- Carries two pressure regulators and a vacuum ejector on the side of a swinging robot arm.
- Datum: the arm's side face y = 0, outward negative; x from the swing axis, z from the arm's underside.
- Arm: two M5 threads at x = 0, z = 24 and 59.5.
- Regulator brackets: M3 screws from outside at x = 14 and 48, z = 68, and at x = -58 and -24, z = 56. The arm lies close behind most of them and leaves no room to hold nuts.
- Ejector: stands upright, base at z = -4.6; two M3 screws from below at x = 4 and 24, y = -51. It is 14 mm wide and reaches from x = -3 to 39.
- Nothing may hang below z = -15.
- About 55 g for each regulator and 40 g for the ejector, shaken at every start and stop.
- 300 a year; users may rearrange it.

Three light devices need one wall and one floor, which a single bend provides. The wall lies on the arm and the floor stands out 60 mm, so the ejector's screws at 51 mm have 9 mm of edge.

The regulators' screws have no nuts behind them, so the sheet must hold M3 threads. At 3.42 mm it gives nearly seven turns. I choose 5052 because it bends at this thickness, here to a 4 mm inside radius, and keeps the swinging mass low.

The bracket is 122 mm wide, from x = -66 to 56, to take in both pairs of regulator screws. The wall rises to z = 77 beside the higher regulator and steps down to 64 beside the lower one. The floor's underside is at z = -8, which leaves room for the ejector's screw heads.

It is laser cut and bent without special tools. The M3 threads are cut in a jig afterwards, the outer corners are rounded to 3 mm, and the piece is anodised. The wall's lower step has the same 3 mm radius in the laser's outline, at x = -66, z = 64: left square, it would be the one sharp outer corner on a piece that swings and that users rearrange.

The part in FreeCAD (millimetres):

```python
"""Air bracket."""

import math
import FreeCAD as App
import Part
from FreeCAD import Vector

THICK_PLATE = 3.42
CLEARANCE = {2.5: 2.9, 3: 3.4, 4: 4.5, 5: 5.5, 6: 6.6, 8: 9}
ARM_R = 54
USER_HOLE_Z = (24, 59.5)
AIR_X, AIR_Z, AIR_STEP, AIR_SHELF = (-66, 56), (-8, 77), (-30, 64), 60
REGULATORS = ((31, 40), (-41, 28))
FORK_SCREW = (17, 28)
EJECTOR_Y = -105
EJECTOR_SCREW_X = (4, 24)


def folded(t, radius):
    """Sheet bent with an inside radius from the wall to the shelf, and extruded along x."""
    def at(y, z):
        return Vector(AIR_X[0], y, z)

    top, bottom = AIR_Z[1], AIR_Z[0]
    y, z = -t - radius, bottom + t + radius  # the centre of the bend
    outer = (radius + t) * math.sqrt(0.5)
    inner = radius * math.sqrt(0.5)
    section = Part.Wire([
        Part.LineSegment(at(0, top), at(0, z)).toShape(),
        Part.Arc(at(0, z), at(y + outer, z - outer), at(y, bottom)).toShape(),
        Part.LineSegment(at(y, bottom), at(-AIR_SHELF, bottom)).toShape(),
        Part.LineSegment(at(-AIR_SHELF, bottom), at(-AIR_SHELF, bottom + t)).toShape(),
        Part.LineSegment(at(-AIR_SHELF, bottom + t), at(y, bottom + t)).toShape(),
        Part.Arc(at(y, bottom + t), at(y + inner, z - inner), at(-t, z)).toShape(),
        Part.LineSegment(at(-t, z), at(-t, top)).toShape(),
        Part.LineSegment(at(-t, top), at(0, top)).toShape(),
    ])
    return Part.Face(section).extrude(Vector(AIR_X[1] - AIR_X[0], 0, 0))


AIR_SCREWS = [(0, -ARM_R, z) for z in USER_HOLE_Z]


def pierce(sheet, normal, d, places):
    """Round holes through a sheet that lies on or near the places."""
    reach = THICK_PLATE + 1
    return sheet.cut([Part.makeCylinder(d / 2, 2 * reach, p - normal * reach, normal) for p in places])


FORK_SCREWS = [(x + side * FORK_SCREW[0], -THICK_PLATE, z + FORK_SCREW[1]) for x, z in REGULATORS for side in (-1, 1)]

bracket = folded(THICK_PLATE, 4)
step = Part.makeBox(AIR_STEP[0] - AIR_X[0] + 5, THICK_PLATE + 2, AIR_Z[1] - AIR_STEP[1] + 5,
                    Vector(AIR_X[0] - 5, -THICK_PLATE - 1, AIR_STEP[1]))
bracket = bracket.cut(step)

# the corners of the wall's top and step, and of the shelf's free end
corners = [e for e in bracket.Edges
           if abs(e.Length - THICK_PLATE) < 1e-4
           and (e.CenterOfMass.z > AIR_STEP[1] - 1 or e.CenterOfMass.y < -AIR_SHELF + 1)]
bracket = bracket.makeFillet(3, corners)

bracket = pierce(bracket, Vector(0, 1, 0), CLEARANCE[5], [Vector(x, 0, z) for x, _, z in AIR_SCREWS])
bracket = pierce(bracket, Vector(0, 0, 1), CLEARANCE[3],
                 [Vector(x, EJECTOR_Y + ARM_R, AIR_Z[0]) for x in EJECTOR_SCREW_X])
bracket = pierce(bracket, Vector(0, 1, 0), 3, [Vector(*p) for p in FORK_SCREWS])  # tapped M3

result = bracket
Part.show(result)
```
